A pump valve needs a cage that holds its spring, guides its poppet and keeps the set together in the hand. Heights count from the floor of the valve's bore, 32.5 mm wide.

Below is a steel seat: a flange at height 6, 32.3 mm across, then a 26.2 mm neck up to 8 and a 27 mm lip up to 9, tapered above. The cage has to snap on there. The poppet has a 24 mm disc with its top at 12, a 12.8 mm shoulder at 13.5 and a 7.8 mm stem up to 28; it must stop after rising 4 mm. The spring, 16 mm outside and 14 mm inside, stands on the disc and is 17 mm long when fitted. A screwed cap comes down to 32.7 mm and must clamp the set without play, whatever the tolerances.

Water, up to 60 °C and 1.3 L/s at peak, leaves sideways. 30,000 a year.

Spring, guide and snap in one piece call for an injection moulding. Acetal is springy, slides well and stands warm water.

In the middle is a cup, open downward, whose roof holds the spring at height 29. Inside the spring hangs a guide tube with a hole that tapers to 8 mm. Its end at 17.5 mm stops the poppet's shoulder after 4 mm.

Four legs, only 3.8 mm wide, carry the cup and leave most of the circumference open for the water. Their feet, 10 mm wide, stand on the seat's flange. Barbs inside them reach 0.35 mm past the edge of the lip, so each leg springs aside by that much and snaps back.

The cage's top stands at 32.74 mm at least, a touch higher than the cap comes down; from its feet at 6 mm the cage itself is 26.74 mm tall. Four pips on top, 1.6 mm across and 0.6 mm high, flatten as the cap is tightened and take up the tolerance before the legs are overloaded.

CAD program (OpenSCAD, mm):

```openscad
// Valve cage. A cup for the spring round the poppet's guide, on four springy legs with barbed feet.

$fn = 96;
eps = 0.01;

VALVE_DEPTH = 54;
CAP_SHANK = [[16.8, 0], [16.8, -4.2], [18, -5.4], [18, -17.5], [16.5, -19], [16.5, -20.8], [16, -21.3]];  // r, z
CAGE_D = 31.6;
CAGE_FOOT_Z = [6, 11];
CAGE_FOOT_W = 10;
CAGE_LEG = 3.8;
CAGE_CUP_D = 21.2;
CAGE_CUP_Z = [20, 31.5];
CAGE_H = VALVE_DEPTH + CAP_SHANK[len(CAP_SHANK) - 1][1] + 0.04;  // the least height of its top above the bore's floor, toleranced +0.3: the cap bears on the cage
PIP_D = 1.6;  // through four pips, which flatten and take up that tolerance before the legs yield
PIP_H = 0.6;
PIP_R = 13.5;
VALVE_GUIDE_D = 8;
VALVE_GUIDE_Z = 17.5;
CAGE_ROOM = [
    [0, 6 - eps], [13.65, 6 - eps], [13.65, 6], [13.55, 10.3], [12.6, 10.3], [12.4, 16.5], [10.9, 20],
    [8.6, 20], [8.4, 29], [6.7, 29], [6.4, VALVE_GUIDE_Z],
    [VALVE_GUIDE_D / 2 + 0.5, VALVE_GUIDE_Z], [VALVE_GUIDE_D / 2 + 0.13, VALVE_GUIDE_Z + 0.4],
    [VALVE_GUIDE_D / 2, CAGE_CUP_Z[1]], [VALVE_GUIDE_D / 2, CAGE_CUP_Z[1] + eps], [0, CAGE_CUP_Z[1] + eps]
];
CAGE_BARB = [[13.65, 6], [14, 6], [14, 8.2], [13.15, 7.7], [13.15, 7]];  // each leg springs 0.35 aside as the seat snaps in

sole = CAGE_FOOT_Z[0];
ankle = CAGE_FOOT_Z[1];
roof = CAGE_CUP_Z[1];
top = CAGE_H - PIP_H;

function slope(degrees) = tan(degrees);

// A drafted boss that is d across at its top, z = 0, and reaches down by height.
module post(d, height, draft) {
    translate([0, 0, -height])
        cylinder(h = height, d1 = d + 2 * height * slope(draft), d2 = d);
}

// A drafted bar that has its size at z = 0, rises by height and reaches down by sink.
module bar(size, height, draft, sink = eps) {
    base = [for (s = size) s + 2 * sink * slope(draft)];
    tip = [for (s = size) s - 2 * height * slope(draft)];
    translate([0, 0, -sink])
        linear_extrude(height = height + sink, scale = [tip[0] / base[0], tip[1] / base[1]])
            square(base, center = true);
}

module cup() {
    translate([0, 0, roof])
        post(CAGE_CUP_D, roof - VALVE_GUIDE_Z + eps, 1);
}

module legs() {
    for (a = [0:90:270])
        rotate([0, 0, a])
            translate([(CAGE_D - 0.6 + CAGE_CUP_D - 4) / 4, 0, ankle])
                bar([(CAGE_D - 0.6 - CAGE_CUP_D + 4) / 2, CAGE_LEG], top - ankle, 1);
}

module pips() {
    for (a = [0:90:270])
        rotate([0, 0, a])
            translate([PIP_R, 0, CAGE_H])
                post(PIP_D, PIP_H + eps, 20);
}

module feet() {
    intersection() {
        translate([0, 0, sole]) union() {
            bar([2 * CAGE_D, CAGE_FOOT_W], ankle - sole + eps, 1);
            bar([CAGE_FOOT_W, 2 * CAGE_D], ankle - sole + eps, 1);
        }
        translate([0, 0, ankle])
            post(CAGE_D, ankle - sole, 1);
    }
}

// The room inside the cage, less the barbs that stand into it.
module room() {
    rotate_extrude()
        difference() {
            polygon(CAGE_ROOM);
            polygon(CAGE_BARB);
        }
}

difference() {
    union() {
        cup();
        legs();
        pips();
        feet();
    }
    room();
}
```
